The stand of a tall dust collector has three leaning legs, each delivered in two lengths and joined on site. We need the piece that joins them.

Requirements, measured from the plane where the two lengths meet:
- Both are steel tube, 50.8 mm outside with a 2 mm wall, powder coated, and they butt end to end. Each has a 9 mm hole in its outer side, 60 mm from the meeting plane.
- About 750 N runs down the leg, straight from tube to tube. The joint has to keep them in line when a drum knocks the leg.
- A steel bracket for two braces, 50 mm high, is welded to the joint's inner side, centred on the meeting plane.
- The tubes must not pull out or rattle, as the fan above runs at 3,500 rpm.
- Fitted with a spanner, from outside.
- 600 a year.

A tube over the joint is the simplest way to keep two tubes in line. Stock mild steel tube of 60.3 x 4 mm has a bore of 52.3 mm, which leaves 1.5 mm of play for the coats of powder. Sawn to 510 mm, it holds 255 mm of each length, five times the leg's diameter.

That play has to be taken out again, so each length gets two M8 screws in weld nuts. The sleeve has four 10.5 mm holes for these nuts, each through one wall. Two lie 60 mm either side of the meeting plane; their screws enter holes in the legs and pin them. The other two lie 20 mm from the ends, a quarter turn round, where their screws press the legs against the far wall. At the ends they have a lever of 235 mm against tilting one way, but of only 20 mm the other way, where the sleeve itself stops the leg after a third of a degree.

All four stay clear of the inner side, which is left for the bracket. The sleeve is powder coated with the threads masked.

The model, in FreeCAD:

```python
"""Leg sleeve, from its lower end at z = 0. The two lengths meet at z = 255, and the bracket's side is -X."""

import FreeCAD as App
import Part
from FreeCAD import Vector

WELD_NUT = {6: (11, 5, 8), 8: (14, 6.5, 10.5)}  # DIN 929: across flats, height, hole in the tube
SLEEVE_D = 60.3
SLEEVE_WALL = 4
SLEEVE_L = 510
SLEEVE_SCREWS = [(20, 90), (195, 0), (315, 0), (490, 90)]

d = SLEEVE_D
wall = SLEEVE_WALL
length = SLEEVE_L
holes = SLEEVE_SCREWS
hole = WELD_NUT[8][2]

result = Part.makeCylinder(d / 2, length).cut(Part.makeCylinder(d / 2 - wall, length))

for z, angle in holes:
    cutter = Part.makeCylinder(hole / 2, d, Vector(0, 0, z), Vector(1, 0, 0))
    cutter.rotate(Vector(0, 0, 0), Vector(0, 0, 1), angle)
    result = result.cut(cutter)

Part.show(result)
```
